The front end of a 750 W servo motor bolts to the machine and carries the shaft's fixed bearing; stations run rearwards from the mounting face. The machine has a 70 mm bore for a 3 mm high pilot and four M6 screws from behind on a 90 mm circle in an 80 mm square, while the motor's frame meets the part at 16 mm with a 74 mm bore and four M4 tie screws at ±36 and ±21.5 mm that reach 8.8 mm in. Inside sit a 20 x 32 x 5 mm shaft seal from -2 to 3 mm and a 47 x 14 mm bearing from 6.1 to 20.1 mm, clamped from behind by a 65 mm plate with three M3 screws on a 28.5 mm radius. Between seal and bearing, from 4.9 to 6.1 mm, turns the shaft's circlip, which is fitted from the front before the seal and needs 28.4 mm to pass when opened. The bearing brings 444 N radially and 248 N rearwards, the motor 7.16 N m; allow for 100 °C, water jets and 20,000 pieces yearly.

The yearly number pays for a die, so the part is cast in A380 and machined only where it fits something. Pilot, seal seat, bearing seat and spigot are turned; bolt and screw holes are drilled.

The plate is 8 mm thick. Behind it a neck with hollowed corners leads to a 3.9 mm spigot with an O-ring groove. The bearing seat ends at 19.9 mm, so an outer ring of full width stands 0.2 mm proud and the plate clamps the ring and not the casting. A bearing of normal tolerance may be 0.12 mm narrower; its ring still stands 0.08 mm proud. With the end face of hub, spokes and spigot at a round 20 mm, such a ring would lie 0.02 mm below the hub and be left loose. A relief 41 mm across lets the shoulder touch the outer ring alone.

Solid metal between bearing and rim would cast badly, so three pockets from behind leave a hub and 6 mm spokes. The M3 holes stand in these spokes. Four shallow pockets lighten the pilot; where they overlap the rear ones, 3.3 mm of metal remains.

The model, in FreeCAD:

```python
"""Front flange."""

import FreeCAD as App
import Part
from FreeCAD import Vector
from math import asin, cos, degrees, hypot, radians, sin, sqrt, tan

SIZE = 80
HALF = SIZE / 2
HOLLOW, HOLLOW_R, LOBE_R = 26, 6, 3.5  # the corners are hollowed for the mounting bolts
FRAME_AT = 16
STOCK = 0.5  # cast on where a face is machined
DRAFT, CORE_DRAFT = 0.5, 2
LEAD = 0.5  # lead-in chamfers
BLEND = 0.8  # in the crease between plate and neck
TIE_X = 36
TIE_Y = 21.5
TIE_TAP, TIE_DRILL = 10.2, 12
TAP_DRILL = {2: 1.6, 3: 2.5, 4: 3.3, 6: 5}
REGISTER_D, SPIGOT_L, SPIGOT_PLAY = 74, 3.9, 0.04
GROOVE_AT = 1
GROOVE_W = 1.5
GROOVE_DEPTH = 0.76
PLATE_T, CORNER_CUT, CORNER_R = 8, 5.7, 2
BOLT_CIRCLE, BOLT_HOLE = 90, 6.6
PILOT_D, PILOT_H = 69.98, 3
SEAL_D, SEAL_W, SEAL_AT, THROAT_D = 32, 5, -2, 29.5
FRONT_OD = 47
FRONT_W = 14
HUB_FACE, NIP = FRAME_AT + SPIGOT_L, 0.2  # an outer ring of full width stands this proud of the hub, for the keeper plate to clamp; it may be 0.12 narrower
FRONT_AT = HUB_FACE + NIP - FRONT_W
RELIEF_D, RELIEF = 41, 0.8  # the shoulder bears on the outer ring alone
FRONT_HUB_R, POCKET_R, POCKET_AT, SPOKE_W = 27, 34.8, 5.5, 6
DISH_IN, DISH_OUT, DISH_AT, DISH_RIB = 19, 32, 2.2, 3  # four pockets in the pilot
LOBE_CORE_X, LOBE_CORE_Y, LOBE_CORE_D, TIE_CORE = 21.2, 35.3, 5.8, 2.8  # cored holes in the thick lobes
KEEPER_R = 28.5
KEEPER_ANGLES, KEEPER_TAP, KEEPER_DRILL = (0, 120, 240), 7.5, 9
UP = Vector(0, 0, 1)


def polar(r, angle):
    return Vector(r * cos(radians(angle)), r * sin(radians(angle)), 0)


def ring_of(r, angles):
    return [polar(r, a) for a in angles]


def corners(x, y):
    return [Vector(x, y, 0), Vector(-x, y, 0), Vector(-x, -y, 0), Vector(x, -y, 0)]


def slope(angle):
    return tan(radians(angle))


BOLTS = ring_of(BOLT_CIRCLE / 2, range(45, 360, 90))
TIES = corners(TIE_X, TIE_Y)
LOBE_CORES = corners(LOBE_CORE_X, LOBE_CORE_Y)


def placed(shape, points, z):
    """Copies of a shape at the points, raised to z."""
    return [shape.translated(p + Vector(0, 0, z)) for p in points]


def turned(points):
    """A solid turned about z from a closed outline of (radius, z) points."""
    outline = [Vector(x, 0, z) for x, z in points]
    face = Part.Face(Part.makePolygon(outline + outline[:1]))
    return face.revolve(Vector(0, 0, 0), UP, 360)


def blind_hole(d, depth, full, way=1):
    """A drilled hole from z = 0 along way, tapped to the depth full; d is the thread."""
    r = TAP_DRILL[d] / 2
    points = [(0, 0), (d / 2, 0), (d / 2, full), (r, full), (r, depth), (0, depth + r * slope(20))]
    return turned([(x, way * z) for x, z in points])


def outline(arcs, z, inset=0):
    """A closed wire of arcs joined by tangent lines, counterclockwise, moved inwards by inset.

    arcs: (centre, radius, start angle, end angle); a hollow arc runs from the larger angle to the smaller.
    """
    pieces = []
    for centre, r, a, b in arcs:
        r += inset if a > b else -inset
        c = centre + Vector(0, 0, z)
        arc = Part.makeCircle(r, c, UP, min(a, b), max(a, b))
        pieces.append((arc, c + polar(r, a), c + polar(r, b)))
    edges = []
    for k, (arc, start, end) in enumerate(pieces):
        last = pieces[k - 1][2]
        if last.distanceToPoint(start) > 1e-6:
            edges.append(Part.makeLine(last, start))
        edges.append(arc)
    return Part.Wire(edges)


def drafted(arcs, z, height, angle):
    """An outline drawn out along z, narrowing by the draft angle."""
    inset = abs(height) * slope(angle)
    return Part.makeLoft([outline(arcs, z), outline(arcs, z + height, inset)], True, True)


def all_round(arcs):
    """The arcs of one quarter, repeated in all four."""
    result = []
    for q in range(0, 360, 90):
        c, s = cos(radians(q)), sin(radians(q))
        for p, r, a, b in arcs:
            result.append((Vector(p.x * c - p.y * s, p.x * s + p.y * c, 0), r, a + q, b + q))
    return result


def plate_section():
    near = HALF - CORNER_R
    far = 2 * HALF - CORNER_CUT - CORNER_R * sqrt(2) - near
    return all_round([(Vector(near, far, 0), CORNER_R, 0, 45),
                      (Vector(far, near, 0), CORNER_R, 45, 90)])


def body_section():
    tip, side, hollow = HALF - LOBE_R, HOLLOW - LOBE_R, HOLLOW + HOLLOW_R
    return all_round([(Vector(tip, side, 0), LOBE_R, 0, 90),
                      (Vector(hollow, hollow, 0), HOLLOW_R, 270, 180),
                      (Vector(side, tip, 0), LOBE_R, 0, 90)])


def sector_section(outer, inner, rib, span, r):
    """A ring sector from angle 0 to span, between ribs, with its corners rounded by r."""
    a = degrees(asin((rib / 2 + r) / (outer - r)))
    b = degrees(asin((rib / 2 + r) / (inner + r)))
    return [(polar(outer - r, a), r, -90, a),
            (Vector(0, 0, 0), outer, a, span - a),
            (polar(outer - r, span - a), r, span - a, span + 90),
            (polar(inner + r, span - b), r, span + 90, span - b + 180),
            (Vector(0, 0, 0), inner, span - b, b),
            (polar(inner + r, b), r, b + 180, 270)]


def round_floor(shape, z, r):
    return shape.makeFillet(r, [e for e in shape.Edges if abs(e.CenterOfMass.z - z) < 0.01])


def pocket(mouth, floor, inner):
    """One of the three cored sectors between a bearing hub and the rim; it starts at a spoke at 0 degrees."""
    inset = (mouth - floor) * slope(CORE_DRAFT)
    section = sector_section(POCKET_R, inner, SPOKE_W, 120, 2 + inset)
    return round_floor(drafted(section, mouth, floor - mouth, CORE_DRAFT), floor, 0.8)


def dish():
    """One of the four pockets in the pilot."""
    section = sector_section(DISH_OUT, DISH_IN, DISH_RIB, 90, 3)
    sector = drafted(section, -PILOT_H - STOCK, DISH_AT + PILOT_H + STOCK, 2 * CORE_DRAFT)
    return round_floor(sector, DISH_AT, 1)


def core_pin(d, depth):
    """A round-ended, tapered hole from z = 0 downwards."""
    tip = d / 2 - depth * slope(1)
    pin = Part.makeCone(d / 2, tip, depth, Vector(0, 0, 0), Vector(0, 0, -1))
    return round_floor(pin, -depth, 0.6)


def spigot(d, root, way):
    """The (radius, z) outline of a spigot with its O-ring groove, from its shoulder to its end."""
    r = (d - SPIGOT_PLAY) / 2
    steps = [(r, 0), (r, GROOVE_AT), (r - GROOVE_DEPTH, GROOVE_AT), (r - GROOVE_DEPTH, GROOVE_AT + GROOVE_W),
             (r, GROOVE_AT + GROOVE_W), (r, SPIGOT_L - LEAD), (r - LEAD, SPIGOT_L)]
    return [(x, root + way * z) for x, z in steps]


def flange_casting():
    face, end, nose = -STOCK, HUB_FACE + STOCK, -PILOT_H - STOCK
    plate = drafted(plate_section(), face, PLATE_T - face, DRAFT)
    body = drafted(body_section(), 0, FRAME_AT + STOCK, DRAFT)
    casting = plate.fuse(body).removeSplitter()
    crease = []
    for e in casting.Edges:
        c = e.CenterOfMass
        if (abs(c.z - PLATE_T) < 0.01 and max(abs(c.x), abs(c.y)) < HALF - 0.5
                and hypot(c.x, c.y) < BOLT_CIRCLE / 2 + 2):
            crease.append(e)
    casting = casting.makeFillet(BLEND, crease)
    pilot, rim = PILOT_D / 2 + STOCK, REGISTER_D / 2 + STOCK
    casting = casting.fuse(turned([(0, nose), (pilot - 0.1, nose), (pilot + 0.1, face), (rim + 0.1, face + 1),
                                   (rim + 0.1, FRAME_AT), (rim - 0.1, end), (0, end)])).removeSplitter()
    seal, throat, bore = SEAL_D / 2 - STOCK, THROAT_D / 2 - STOCK, FRONT_OD / 2 - STOCK
    seat, floor = SEAL_AT + SEAL_W - STOCK, FRONT_AT - RELIEF + STOCK
    casting = casting.cut(turned([(0, nose), (seal + 0.2, nose), (seal - 0.2, seat), (throat - 0.1, seat), (throat + 0.1, floor),
                                  (RELIEF_D / 2 - STOCK, floor), (RELIEF_D / 2, FRONT_AT + STOCK), (bore - 0.3, FRONT_AT + STOCK),
                                  (bore + 0.2, end), (0, end)]))
    sector = pocket(end, POCKET_AT, FRONT_HUB_R)
    casting = casting.cut([sector.rotated(Vector(0, 0, 0), UP, a) for a in KEEPER_ANGLES])
    sector = dish()
    casting = casting.cut([sector.rotated(Vector(0, 0, 0), UP, a) for a in range(45, 360, 90)])
    bolt_core = Part.makeCone(BOLT_HOLE / 2 - 0.6, BOLT_HOLE / 2 - 0.3, PLATE_T - face)
    casting = casting.cut(placed(bolt_core, BOLTS, face))
    casting = casting.cut(placed(core_pin(TIE_CORE, TIE_DRILL - 1), TIES, FRAME_AT + STOCK))
    return casting.cut(placed(core_pin(LOBE_CORE_D, TIE_DRILL + 1), LOBE_CORES, FRAME_AT + STOCK))


def flange_front():
    """The turned outline of the front, from the bearing's throat to the mounting face."""
    seal, pilot = SEAL_D / 2, PILOT_D / 2
    return [(THROAT_D / 2, SEAL_AT + SEAL_W), (seal, SEAL_AT + SEAL_W), (seal, LEAD - PILOT_H), (seal + LEAD, -PILOT_H),
            (pilot - LEAD, -PILOT_H), (pilot, LEAD - PILOT_H), (pilot, 0)]


def flange_seat():
    """The turned outline of the front bearing's seat, from its mouth inwards."""
    bore, floor = FRONT_OD / 2, FRONT_AT - RELIEF
    return [(bore + LEAD, HUB_FACE), (bore, HUB_FACE - LEAD), (bore, FRONT_AT), (RELIEF_D / 2, FRONT_AT),
            (RELIEF_D / 2, floor), (THROAT_D / 2, floor)]


flange = flange_casting()
flange = flange.common(turned([(SIZE, FRAME_AT), *spigot(REGISTER_D, FRAME_AT, 1), *flange_seat(), *flange_front(), (SIZE, 0)]))
flange = flange.cut(placed(Part.makeCylinder(BOLT_HOLE / 2, PLATE_T), BOLTS, 0))
flange = flange.cut(placed(blind_hole(4, TIE_DRILL, TIE_TAP, -1), TIES, FRAME_AT))
flange = flange.cut(placed(blind_hole(3, KEEPER_DRILL, KEEPER_TAP, -1), ring_of(KEEPER_R, KEEPER_ANGLES), HUB_FACE))

result = flange.removeSplitter()
Part.show(result)
```
